This bracket holds a lamp to the side plate of an underwater vehicle.

- The lamp's tail is an anodised cylinder, 38 mm across, of which 25 mm is free for gripping. The lamp weighs about 0.25 kg.
- The lamp's axis runs fore and aft, 40 mm from the plate's inner face.
- The plate is 10 mm thick and has two 4.5 mm holes, 18 mm apart, one above and one below the level of the axis. Screws come from outside.
- A float lies 27 mm above the axis; below there is room.
- A fitter frees the lamp with one key, without taking the bracket off.
- It must not scratch the anodising or form a galvanic pair with it in salt water.
- 200 a year.

Acetal can't corrode the lamp, doesn't swell much in water and holds a thread, so the clamp needs no metal inserts. I rout it from 12 mm sheet, which gives its width directly.

It is a ring of 38 mm bore and 50 mm outside. The 6 mm wall leaves 2 mm under the float and still bends enough to close. A 3.4 mm slit runs down between two lugs, on the side where there is room. One M4 screw, 30 mm below the axis, draws them together: one lug has a clearance hole and the other the thread. Loosening it frees the lamp to turn or slide out.

A foot 30 mm high reaches the plate and takes two M4 threads, 17 mm deep. Their core holes end about 4 mm short of the bore. Where ring, foot and lugs meet, 4 mm fillets ease the corners.

The part in CadQuery (millimetres):

```python
"""Lamp clamp. About the lamp's axis; x points to the side plate, y up."""

import math
import cadquery as cq

HALF = 180  # middle to a side plate's inner face
CLEAR = {3: 3.4, 4: 4.5, 5: 5.5, 6: 6.6}  # ISO 273, medium
LAMP_X = 140
LAMP_TAIL_D = 38
CLAMP_T = 12
CLAMP_D = 50
CLAMP_FOOT = 30
CLAMP_PITCH = 18
CLAMP_LUG, CLAMP_LOW, CLAMP_SLIT, PINCH_Y, CLAMP_TAP = 12, -37, 3.4, -30, 17
SIDES = (1, -1)  # above and below the lamp's axis


def tapped(body, plane, points, d, pitch, depth):
    """Blind threads, and their core holes 2 pitches further."""
    return (
        body.copyWorkplane(plane)
        .pushPoints(points).circle(d / 2).cutBlind(-depth)
        .pushPoints(points).circle((d - pitch) / 2).cutBlind(-(depth + 2 * pitch))
    )


CLAMP_REACH = HALF - LAMP_X

clamp = (
    cq.Workplane("XY")
    .circle(CLAMP_D / 2).extrude(CLAMP_T / 2, both=True)
    .moveTo(CLAMP_REACH / 2, 0).rect(CLAMP_REACH, CLAMP_FOOT).extrude(CLAMP_T / 2, both=True)
    .moveTo(0, CLAMP_LOW / 2).rect(2 * CLAMP_LUG, -CLAMP_LOW).extrude(CLAMP_T / 2, both=True)
    .edges("|Z")
    .filter(lambda e: abs(math.hypot(e.Center().x, e.Center().y) - CLAMP_D / 2) < 0.01)
    .fillet(4)
)
bore = cq.Workplane("XY").circle(LAMP_TAIL_D / 2).extrude(CLAMP_T / 2, both=True)
slit = (
    cq.Workplane("XY")
    .moveTo(0, CLAMP_LOW / 2).rect(CLAMP_SLIT, -CLAMP_LOW)
    .extrude(CLAMP_T / 2, both=True)
)
clamp = clamp.cut(bore).cut(slit)

clamp = (
    clamp.copyWorkplane(cq.Workplane("YZ"))
    .pushPoints([(PINCH_Y, 0)]).circle(CLEAR[4] / 2).cutBlind(-CLAMP_LUG)
    .pushPoints([(PINCH_Y, 0)]).circle(4 / 2).cutBlind(CLAMP_LUG)
)
clamp = tapped(
    clamp,
    cq.Workplane("YZ", origin=(CLAMP_REACH, 0, 0)),
    [(s * CLAMP_PITCH / 2, 0) for s in SIDES],
    4, 0.7, CLAMP_TAP,
)

result = clamp
```
